- Carries a soft tyre and drives one foot of a rolling toy.
- Datum: the middle of the tyre's width, on the axle.
- Tyre: 20 mm outside, 5 wide, bore 15.4, with an inner groove 16.6 across and 1.4 wide in its middle. It must not creep off sideways.
- Axle: 2 mm steel, knurled where the wheel sits. Its end lies 2.5 to one side of the datum.
- Gear case: a fixed face 3.6 to the other side.
- Torque up to 0.039 N m at about 137 rpm; 33 N radially when someone leans on the toy.
- Dust and hair from floors.
- 200,000 a year, two in each toy.

Torque has to pass from a thin axle into plastic, so the hub comes first. It is pressed on the knurl with a 1.97 mm bore, and it is as long as the room allows: from the axle's end to 3.45 beyond the datum, 0.15 short of the gear case. Of those 5.95 mm the lead-ins take 0.25 at each end. Over the 5.45 left, 0.039 N m is 39 N at the bore, spread on 34 mm², about 1.15 MPa.

The rim is 16 across, so the tyre is stretched by 0.6 and grips. A bead 0.5 high and 1.2 wide enters the tyre's groove and stops it creeping sideways.

Between the 4.4 hub and the rim there is only a central web, 1.4 thick. With a rim of about 1.2 the walls are nearly even, and the wheel cools round. ABS is stiff enough and cheap at this number. The mould parts through the bead, which the tyre covers, along with any flash.

The part in OpenSCAD (millimetres):

```openscad
// Wheel.

$fn = 96;

PLAY = 0.15;  // a side, between moulded pieces that move
BOSS = 4.4;
WHEEL_D = 16;
WHEEL_W = 5;
PIN_D = 2;
CASE_LOW = 3.6;
GRIP = 0.03;  // interference of the hub on the plain axle; the axle's knurl stands 0.15 higher
BEAD = 0.5;
eps = 0.01;

// A round pin, boss or hole of d at z0, which widens toward z1.
module taper(d, z0, z1, draft = 0) {
    h = abs(z1 - z0);
    wide = d + 2 * h * tan(draft);
    translate([0, 0, min(z0, z1)])
        cylinder(h = h, r1 = (z1 > z0 ? d : wide) / 2, r2 = (z1 > z0 ? wide : d) / 2);
}

// A through hole with a lead-in at each end.
module bore(d, z0, z1, lead = 0.25) {
    taper(d, z0 - eps, z1 + eps);
    taper(d, z0 + lead, z0 - eps, draft = 45);
    taper(d, z1 - lead, z1 + eps, draft = 45);
}

// A rim and a hub on a web in the middle.
module disc_wheel(d, wide, rim, hole, hub_end) {
    difference() {
        union() {
            difference() {
                taper(d, -wide / 2, wide / 2);
                for (way = [1, -1])
                    taper(d - 2 * rim - 0.2, way * 0.7, way * (wide / 2 + eps), draft = 2);
            }
            for (way = [1, -1])
                taper(BOSS, way * wide / 2, 0, draft = 2);
            taper(BOSS, hub_end, 0);
        }
        bore(hole, -wide / 2, hub_end);
    }
}

module wheel() {
    disc_wheel(WHEEL_D, WHEEL_W, 1.2, PIN_D - GRIP, CASE_LOW - PLAY);
    linear_extrude(height = 2 * 0.6, center = true)
        difference() {
            circle(WHEEL_D / 2 + BEAD);
            circle(WHEEL_D / 2 - BEAD);
        }
}

wheel();
```
